This housing closes the drive end of a belt axis and carries its pulley shaft. The datum is the shaft's axis, with z from the profile's underside.

- Profile: 60 x 60 mm, end face at x = −38. M4 threads at y = ±23.5, z = 12.5 and 52; the lower two take 6 mm centring sleeves.
- Bearings: 22 mm outside at z = 28 to 34, floating; 30 mm outside at z = 59 to 66, located. The 27.5 mm pulley enters from above with them.
- Belt: 15 mm wide, middle at z = 46, pulling up to 450 N.
- Motor support: seat at z = 63, four M4 at x = ±21.5, y = ±12.5. Its recess takes the top 3 mm of the upper bearing, centres on it and keeps it down.
- Two buffers on the profile side at y = ±19.7, z = 34.5, with stems for 4 mm holes; about 900 N each.
- A 37 mm wide cover strip enters at z = 59.5 and is clamped within 7.5 mm.
- 3,000 a year, IP40.

A hollow box with this many seats suits die casting in A380 at 3,000 a year. The main core leaves toward the profile, so the rooms open that way, with draft and 3 mm walls. The floor is 2.6 mm at the mouth, and the sides thin to 1.4 mm beside the deep screw holes at the back.

A shelf about 7 mm thick holds the lower bearing. It rises at both sides to 6.4 mm thick backs behind the buffers, so an impact runs into the length of the shelf.

The bores shrink downward: 30 mm for the upper bearing, a 28 mm throat that passes the pulley, then 22 mm. One set-up from above cuts them all in line. The upper ring rests on the ledge at z = 59, and the lower one can slide in its plain bore.

Four M4 screws enter from behind through deep holes and grip 21 mm of metal. Over the strip's end a lip rises to z = 66, with two M3 threads for the clamp's set screws.

The model, in FreeCAD:

```python
"""Drive housing."""

import math
import FreeCAD as App
import Part
from FreeCAD import Vector

STROKE = 1000
LENGTH = STROKE + 216
WIDTH = 60
CAP_T = 9
HOUSING_L = 68
PROFILE_L = LENGTH - CAP_T - HOUSING_L
PROFILE_END = CAP_T + PROFILE_L
DRIVE_X = LENGTH - WIDTH / 2
BUFFER_STEM_D = 4
BUFFER_STEM_L = 4.5
BUFFER_Y, BUFFER_Z = 19.7, 34.5
BUFFERS = [(side * BUFFER_Y, BUFFER_Z) for side in (-1, 1)]
CLEAR = {2.5: 2.9, 3: 3.4, 4: 4.5, 6: 6.6}
STOCK = 0.5  # on the machined faces of castings and extrusions
SET_BACK = 0.4  # of the end pieces' undersides, so that the axis rests on its profile alone
PROFILE_H = 60
PORT_Y = 23.5
PORT_ZS = (12.5, 52)
PORTS = [(side * PORT_Y, z) for z in PORT_ZS for side in (-1, 1)]
SLEEVES = PORTS[:2]
SLEEVE_D = 6
SLEEVE_L = 4
SLEEVE_TIGHT = 0.05
BED_W, BED_Z = 38, 59.5
BELT_Z = 46
BEARINGS = {"F688": (8, 16, 5, 10.6), "6900": (10, 22, 6, 13.8), "6903": (17, 30, 7, 21.2)}  # bore, outside, width, inner ring
UPPER_BEARING_Z = 59
STRIP_CLAMP_L = 7
STRIP_ROOF_Z, PAD_TOP = 61.5, 66
HOUSING_SET_X = PROFILE_END + 3.8
HOUSING_SET_Y = 8.25
STRIP_END = HOUSING_SET_X + STRIP_CLAMP_L / 2
HOUSING_FACE, HOUSING_BACK = PROFILE_END - DRIVE_X, LENGTH - DRIVE_X
HOUSING_TOP, HOUSING_LEDGE_X, HOUSING_DRAFT = 63, -30.2, 0.5
HOUSING_WALL, SHELF_Z, SHELF_T, ROOF_Z, CORE_DRAFT = 3, 31, 6, 56.5, 0.75
HOUSING_GRIP, HOUSING_CBORE_D, UPPER_THROAT_D = 21, 9, 28
SHELF_TOP = SHELF_Z + SHELF_T / 2 + 0.7
SHELF_Y, SHELF_RAMP, BUFFER_SEAT_T = 14, 2.5, 6.4
TOP_POCKET_L, TOP_POCKET_W, TOP_POCKET_Z = 52, 8, 59
ADAPTER_SCREWS = [(a * 21.5, b * 12.5) for a in (-1, 1) for b in (-1, 1)]
DOWN = Vector(0, 0, -1)
INWARD = Vector(1, 0, 0)


def facing(x, way):
    """A plane whose normal points along +x or -x, with its y axis upright."""
    return App.Placement(Vector(x, 0, 0), App.Rotation(Vector(0, way, 0), Vector(0, 0, 1), Vector(way, 0, 0), "ZXY"))


def downward(z):
    return App.Placement(Vector(0, 0, z), App.Rotation(Vector(1, 0, 0), 180))


def hole(d, depth, mouth, way):
    return Part.makeCylinder(d / 2, depth, mouth, way)


def lead_in(d, mouth, way, size=0.3):
    return Part.makeCone(d / 2 + size, d / 2 - 0.1, size + 0.1, mouth, way)


def cut_all(shape, tools):
    for tool in tools:
        shape = shape.cut(tool)
    return shape


def outline(corners, z=0, inset=0):
    """A wire with round corners (x, y, radius), given anticlockwise, moved inwards by the inset."""
    left = lambda way: Vector(-way.y, way.x, 0)
    arcs = []
    for i, (x, y, r) in enumerate(corners):
        last, following = corners[i - 1], corners[(i + 1) % len(corners)]
        before = Vector(x - last[0], y - last[1], 0).normalize()
        after = Vector(following[0] - x, following[1] - y, 0).normalize()
        side = math.copysign(1, before.cross(after).z)
        centre = Vector(x, y, z) - before * (r * math.tan(before.getAngle(after) / 2)) + left(before) * (side * r)
        reach = side * (r - side * inset)
        start = centre - left(before) * reach
        middle = centre - left(before + after).normalize() * reach
        end = centre - left(after) * reach
        if arcs and (start - arcs[-1][2]).Length < 0.001:
            # Two corners without a straight between them make one half circle
            arcs[-1] = (arcs[-1][0], start, end)
        else:
            arcs.append((start, middle, end))
    edges = []
    for i, arc in enumerate(arcs):
        edges.append(Part.Arc(*arc).toShape())
        edges.append(Part.LineSegment(arc[2], arcs[(i + 1) % len(arcs)][0]).toShape())
    return Part.Wire(edges)


def drafted(plane, corners, depth, angle, radius=0):
    """A prism that narrows away from its outline, with its far edges rounded."""
    inset = depth * math.tan(math.radians(angle))
    prism = Part.makeLoft([outline(corners), outline(corners, depth, inset)], True, True)
    if radius:
        prism = prism.makeFillet(radius, [e for e in prism.Edges if e.CenterOfMass.z > depth - 0.001])
    return prism.transformed(plane.toMatrix())


def pins(plane, places, d, depth, angle):
    """Drafted round bosses or core pins."""
    end_r = d / 2 - depth * math.tan(math.radians(angle))
    return [Part.makeCone(d / 2, end_r, depth, Vector(x, y, 0)).transformed(plane.toMatrix()) for x, y in places]


def slab(plane, w, h, r, depth, angle, at=((0, 0),), radius=0):
    """Drafted blocks with round corners."""
    blocks = []
    for x, y in at:
        corners = [(x - w / 2, y - h / 2, r), (x + w / 2, y - h / 2, r), (x + w / 2, y + h / 2, r), (x - w / 2, y + h / 2, r)]
        blocks.append(drafted(plane, corners, depth, angle, radius))
    return blocks


def box_between(x0, x1, y0, y1, z0, z1):
    return Part.makeBox(x1 - x0, y1 - y0, z1 - z0, Vector(x0, y0, z0))


def drive_housing_outside():
    parting = HOUSING_FACE - STOCK
    depth, bore_depth = HOUSING_BACK - parting, HOUSING_BACK - HOUSING_FACE - HOUSING_GRIP
    rise = (HOUSING_BACK - HOUSING_LEDGE_X) * math.tan(math.radians(HOUSING_DRAFT))
    housing = slab(facing(parting, 1), WIDTH, PAD_TOP - SET_BACK, 1.5, depth, HOUSING_DRAFT, [(0, (PAD_TOP + SET_BACK) / 2)], 0.8)[0]
    # Behind the strip's ledge the top drops to the seat of the motor support
    drop = [(HOUSING_LEDGE_X + STOCK, HOUSING_TOP + 0.3 + rise), (HOUSING_BACK, HOUSING_TOP + 0.3), (HOUSING_BACK, PAD_TOP), (HOUSING_LEDGE_X + STOCK, PAD_TOP)]
    profile = Part.makePolygon([Vector(x, -WIDTH, z) for x, z in drop + drop[:1]])
    housing = housing.cut(Part.Face(profile).extrude(Vector(0, 2 * WIDTH, 0)))
    housing = cut_all(housing, pins(facing(HOUSING_BACK, -1), PORTS, HOUSING_CBORE_D, bore_depth, CORE_DRAFT))
    return cut_all(housing, pins(facing(HOUSING_BACK - bore_depth, -1), PORTS, CLEAR[4] - 0.2, HOUSING_GRIP / 2, 1.5))


def drive_housing_casting():
    parting = HOUSING_FACE - STOCK
    mouth, boss_r = facing(parting, 1), 5.3
    wall_y, boss_y, r = WIDTH / 2 - HOUSING_WALL, PORT_Y - boss_r, 1.8
    low_z, high_z = PORT_ZS
    # The shelf holds the lower bearing, and rises at both sides to back the buffers
    seat_under, seat_top = BUFFER_Z - BUFFER_SEAT_T / 2, BUFFER_Z + BUFFER_SEAT_T / 2
    lower_room = [
        (wall_y, HOUSING_WALL, r),
        (wall_y, low_z - boss_r, r),
        (boss_y, low_z - boss_r, boss_r),
        (boss_y, low_z + boss_r, boss_r),
        (wall_y, low_z + boss_r, r),
        (wall_y, seat_under, r),
        (SHELF_Y + 2 * SHELF_RAMP, seat_under, r),
        (SHELF_Y + SHELF_RAMP, SHELF_Z - SHELF_T / 2, r),
    ]
    upper_room = [
        (SHELF_Y, SHELF_Z + SHELF_T / 2, r),
        (SHELF_Y + SHELF_RAMP, seat_top, r),
        (wall_y, seat_top, r),
        (wall_y, high_z - boss_r, r),
        (boss_y, high_z - boss_r, boss_r),
        (boss_y, ROOF_Z, r),
    ]
    housing = drive_housing_outside()
    for half in (lower_room, upper_room):
        corners = half + [(-y, z, corner_r) for y, z, corner_r in half[::-1]]
        housing = housing.cut(drafted(mouth, corners, HOUSING_BACK - parting - HOUSING_WALL, CORE_DRAFT, 0.8))
    pocket_h = STRIP_ROOF_Z - BED_Z + 0.4
    housing = cut_all(housing, slab(mouth, BED_W + 1, pocket_h, 0.6, STRIP_END - DRIVE_X - parting + 0.1, 1, [(0, BED_Z - 0.14 + pocket_h / 2)]))
    housing = cut_all(housing, pins(mouth, PORTS, CLEAR[4] - 0.2, HOUSING_GRIP / 2 + STOCK, 1.5))
    # Pockets behind the profile and under the motor support thin the upper corners
    housing = cut_all(housing, slab(mouth, 6.6, 3.4, 1.2, 9, 2, [(side * (PORT_Y + 0.7), PROFILE_H - 2) for side in (-1, 1)]))
    return cut_all(housing, slab(downward(PAD_TOP), TOP_POCKET_L, TOP_POCKET_W, 3, PAD_TOP - TOP_POCKET_Z, 3, [(0, -PORT_Y + 1), (0, PORT_Y - 1)], 1))


top = Vector(0, 0, HOUSING_TOP)
cuts = [
    box_between(HOUSING_FACE - 1, HOUSING_FACE, -WIDTH, WIDTH, -1, PAD_TOP + 1),
    box_between(HOUSING_LEDGE_X, HOUSING_BACK + 1, -WIDTH, WIDTH, HOUSING_TOP, PAD_TOP + 1),
    # The upper bearing slips down to its ledge and locates the shaft; the lower one floats
    hole(BEARINGS["6903"][1], HOUSING_TOP - UPPER_BEARING_Z, top, DOWN),
    lead_in(BEARINGS["6903"][1], top, DOWN),
    hole(UPPER_THROAT_D, HOUSING_TOP - BELT_Z, top, DOWN),
    hole(BEARINGS["6900"][1], HOUSING_TOP - SHELF_Z + SHELF_T, top, DOWN),
]
for x, y in ADAPTER_SCREWS:
    cuts.append(hole(4, HOUSING_TOP - BELT_Z, Vector(x, y, HOUSING_TOP), DOWN))
cuts.append(lead_in(BEARINGS["6900"][1], Vector(0, 0, SHELF_TOP), DOWN, 0.7))
for side in (-1, 1):
    cuts.append(hole(3, PAD_TOP - BED_Z - 1, Vector(HOUSING_SET_X - DRIVE_X, side * HOUSING_SET_Y, PAD_TOP), DOWN))
for y, z in PORTS:
    cuts.append(hole(CLEAR[4], HOUSING_GRIP + 1, Vector(HOUSING_FACE, y, z), INWARD))
for y, z in SLEEVES:
    cuts.append(hole(SLEEVE_D - SLEEVE_TIGHT, SLEEVE_L / 2, Vector(HOUSING_FACE, y, z), INWARD))
    cuts.append(lead_in(SLEEVE_D, Vector(HOUSING_FACE, y, z), INWARD))
for y, z in BUFFERS:
    cuts.append(hole(BUFFER_STEM_D, BUFFER_STEM_L + 0.3, Vector(HOUSING_FACE, y, z), INWARD))

result = cut_all(drive_housing_casting(), cuts).removeSplitter()
Part.show(result)
```
